This part shields the drive on the back of a gloved, sweaty prosthetic hand (20 a year); it carries no grip load. It meets the frame's flat back, whose edges lie at x = -22 and 21 mm at the wrist (z = 0), -34.6 and 32.6 at z = 37, and -46 and 37.6 at z = 87, with M2.5 threads at (x, z) = (22.6, 16.5), (18.6, 101.6), (-41.6, 79) and (-23.3, 9). Within 22 mm of that face it must clear a 22 mm motor (x = 3.3, z = 11 to 69) and a 25 mm gear (x = -19.2, z = 77 to 80), both centred 5.7 mm above the face, the gear's clutch (x = -31 to -7, z = 50 to 73, up to 16.3 mm above the face) and its plate (x = -36.6 to 14.2, z = 69 to 72, up to 16.6 mm), and four 12 mm wide knuckle blocks, fanned 0.5, 8, 9.5 and 13°, feet at (34.1, 99.3), (12.8, 104.9), (-13, 102) and (-33.5, 93.6), and let a screwdriver reach the gear's axis along z. At the wrist it ends above a 42 x 30 mm plate, whose top is at z = 0.

Twenty curved shells a year don't pay for a mould, so this is printed from PA12 powder, which also stands sweat. With no grip load to carry, a 1.4 mm wall is enough.

The gear sets the height: its rim reaches 5.7 + 12.5 = 18.2 mm above the frame, so the outside rises to about 20 mm there and falls away toward wrist and knuckles. The rim follows the frame's edges. Past the right-hand edge the skin swells out by about 2 mm.

Four 6.8 mm bosses stand on the frame, so the screws clamp solid nylon instead of bending the shell. Each has a 2.9 mm hole and a 5.2 mm counterbore for the head. At (22.6, 16.5) the seat lies only 5.2 mm above the frame (y = 8.2), because the flank slopes away there: a seat at 9.2 mm would break out through it, so that about a third of the head had nothing under it and the head stood proud under the glove. The low seat takes an M2.5x8 button-head screw, which keeps 2.8 mm of thread. The top edge is closed and rounded by 2 mm, with a cut-out for each knuckle block. The wrist edge stays open. A 4 mm hole on the gear's axis guides the screwdriver.

The model, in CadQuery:

```python
"""Back cover. The frame's back lies at y = 3, and the cover rises from it toward +y; x and z are the brief's."""

import math
import cadquery as cq

BACK = 6.8
KNUCKLE_Y = -2.5
FINGERS = {"index": (34, 111.3, 0.5), "middle": (11.1, 116.8, 8), "ring": (-15, 113.8, 9.5), "little": (-36.2, 105.3, 13)}
BLOCK = [(-4.5, -7.4, 1), (4.5, -7.4, 1), (6, -4, 2), (6, BACK, 2), (-6, BACK, 2), (-6, -4, 2)]
BLOCK_FOOT = -12
FRAME_Y = (-5, 3)
EDGES = [(0, -22, 21), (5, -25, 22.6), (12, -27.8, 24.9), (24, -31, 28.6), (37, -34.6, 32.6), (50, -38.2, 36), (63, -41.7, 37.4), (76, -45, 37.6), (87, -46, 37.6), (96, -45, 37.6), (103, -42.6, 37.4), (110, -39, 36.5)]
COVER_SCREWS = [(22.6, 16.5, 8.2), (18.6, 101.6, 7.2), (-41.6, 79, 11.2), (-23.3, 9, 11.2)]  # x, z, y under the screw head; the first seat is low, to stay inside the sloping flank
BACK_WALL = 1.4
COVER_FOOT = 1.2
COVER_EDGE = 2
BOSS_D = 6.8
BACK_ROWS = [(10.5, 11.5, 10, 10, 12), (14.5, 16.4, 14, 11, 14), (18, 19.7, 17.8, 12, 17), (19.2, 19.4, 18.4, 13, 20), (19.4, 19.4, 18.4, 15, 24), (19.6, 19.4, 18.2, 17, 26), (20, 19.7, 18.2, 19, 25), (20.4, 20.3, 18.5, 21, 22), (18.7, 19.5, 16.8, 22, 17), (12.4, 14.6, 12, 20, 11), (7.6, 9.6, 8, 14, 8), (4.4, 5, 4.4, 8, 6)]
BACK_FLARE = (0, 0, 0, 0, 0, 0.6, 2, 3.2, 3.6, 3.8, 3.4, 2.5)  # how far the arch's control points stand out past the frame's right edge; the skin swells about half as far
BACK_TOP = [(-50, 88), (-42, 96, 5), (-16, 105, 30), (12, 107, 30), (44, 99)]
RELEASE_HOLE = 4
DRIVE_Y, CLUTCH_X = 8.7, -19.2
PLATE_Z = 69
PLATE_BOSS = 6.8
GEAR_Z = PLATE_Z + PLATE_BOSS + 1.1
# weights of three successive control points at each knot of a clamped, uniform cubic B-spline
KNOT_WEIGHTS = [(1, 0, 0), (1 / 4, 7 / 12, 1 / 6), (1 / 6, 2 / 3, 1 / 6), (1 / 6, 2 / 3, 1 / 6), (1 / 6, 2 / 3, 1 / 6), (1 / 6, 7 / 12, 1 / 4), (0, 0, 1)]


def outline(corners):
    sketch = cq.Sketch().polygon([c[:2] for c in corners + corners[:1]])
    for u, v, *r in corners:
        if r:
            sketch = sketch.vertices(cq.selectors.NearestToPointSelector((u, v, 0))).fillet(r[0]).reset()
    return sketch


def arch_wire(poles):
    """A cubic B-spline over nine control points, closed by a straight foot."""
    points = [poles[i] * a + poles[i + 1] * b + poles[i + 2] * c for i, (a, b, c) in enumerate(KNOT_WEIGHTS)]
    tangents = [(poles[1] - poles[0]) * 3, (poles[-1] - poles[-2]) * 3]
    curve = cq.Edge.makeSpline(points, tangents=tangents, parameters=[float(i) for i in range(7)], scale=False)
    return cq.Wire.assembleEdges([curve, cq.Edge.makeLine(points[-1], points[0])])


def cover_body(rows, rim_y, wall=0.0):
    """A cover's outside, or with wall its inside, lofted through one arch for each row of the frame's edges."""
    wires = []
    for k, ((z, x0, x1), (left, middle, right, run0, run1)) in enumerate(zip(EDGES, rows)):
        a, b = max(k - 1, 0), min(k + 1, len(rows) - 1)
        thick = wall * math.hypot(1, (rows[b][1] - rows[a][1]) / (EDGES[b][0] - EDGES[a][0]))
        start, end, foot = x0 + wall, x1 - 1.1 * wall, -0.5 * wall
        flare = BACK_FLARE[k]
        arch = [(start, foot), (start, 0.65 * (left - thick)), (x0 + 0.3 * run0 + 0.6 * wall, left - thick), (x0 + 1.3 * run0, left - thick), ((x0 + x1) / 2, middle - thick),
                (x1 - 1.1 * run1, right - thick), (x1 - 0.45 * run1 - 0.6 * wall + flare, right - thick), (end + flare, 0.35 * (right - thick)), (end + 0.3 * flare, foot)]
        wires.append(arch_wire([cq.Vector(x, rim_y + depth, z) for x, depth in arch]))
    return cq.Workplane(obj=cq.Solid.makeLoft(wires))


rim_y = FRAME_Y[1]
top = BACK_TOP
screws = [(x, z) for x, z, _ in COVER_SCREWS]

plan = outline([(-60, COVER_FOOT), (-60, top[0][1]), *top, (60, top[-1][1]), (60, COVER_FOOT)])
plan_body = cq.Workplane("XZ", origin=(0, -40, 0)).placeSketch(plan).extrude(-80)

room = (
    cover_body(BACK_ROWS, rim_y, BACK_WALL)
    .intersect(plan_body.translate((0, 0, -BACK_WALL)))
    .cut(cq.Workplane("XZ", origin=(0, rim_y - 1, 0)).pushPoints(screws).circle(BOSS_D / 2).extrude(-30))
)

cover = cover_body(BACK_ROWS, rim_y).intersect(plan_body)
cover = (
    cover.faces("%BSPLINE")
    .sort(lambda f: f.Area())[-1]
    .edges()
    .filter(lambda e: e.Center().z > top[0][1] - 8 and abs(e.Center().y - rim_y) > 0.1)
    .fillet(COVER_EDGE)
)
cover = cover.cut(room)

cover = cover.cut(cq.Workplane("XZ", origin=(0, rim_y, 0)).pushPoints(screws).circle(2.9 / 2).extrude(-30))
for x, z, seat_y in COVER_SCREWS:
    cover = cover.cut(cq.Workplane("XZ", origin=(x, seat_y, z)).circle(5.2 / 2).extrude(-30))

block = (
    cq.Workplane("XY", origin=(0, 0, BLOCK_FOOT - 0.4))
    .placeSketch(outline([(1.08 * x, 1.05 * y, r) for x, y, r in BLOCK]))
    .extrude(0.4 - BLOCK_FOOT)
)
for x, z, fan in FINGERS.values():
    seat = cq.Location((x, KNUCKLE_Y, z), (0, 1, 0), -fan)
    cover = cover.cut(cq.Workplane(obj=block.val().moved(seat)))

cover = cover.cut(cq.Workplane("XY", origin=(CLUTCH_X, DRIVE_Y, GEAR_Z)).circle(RELEASE_HOLE / 2).extrude(40))

result = cover
```
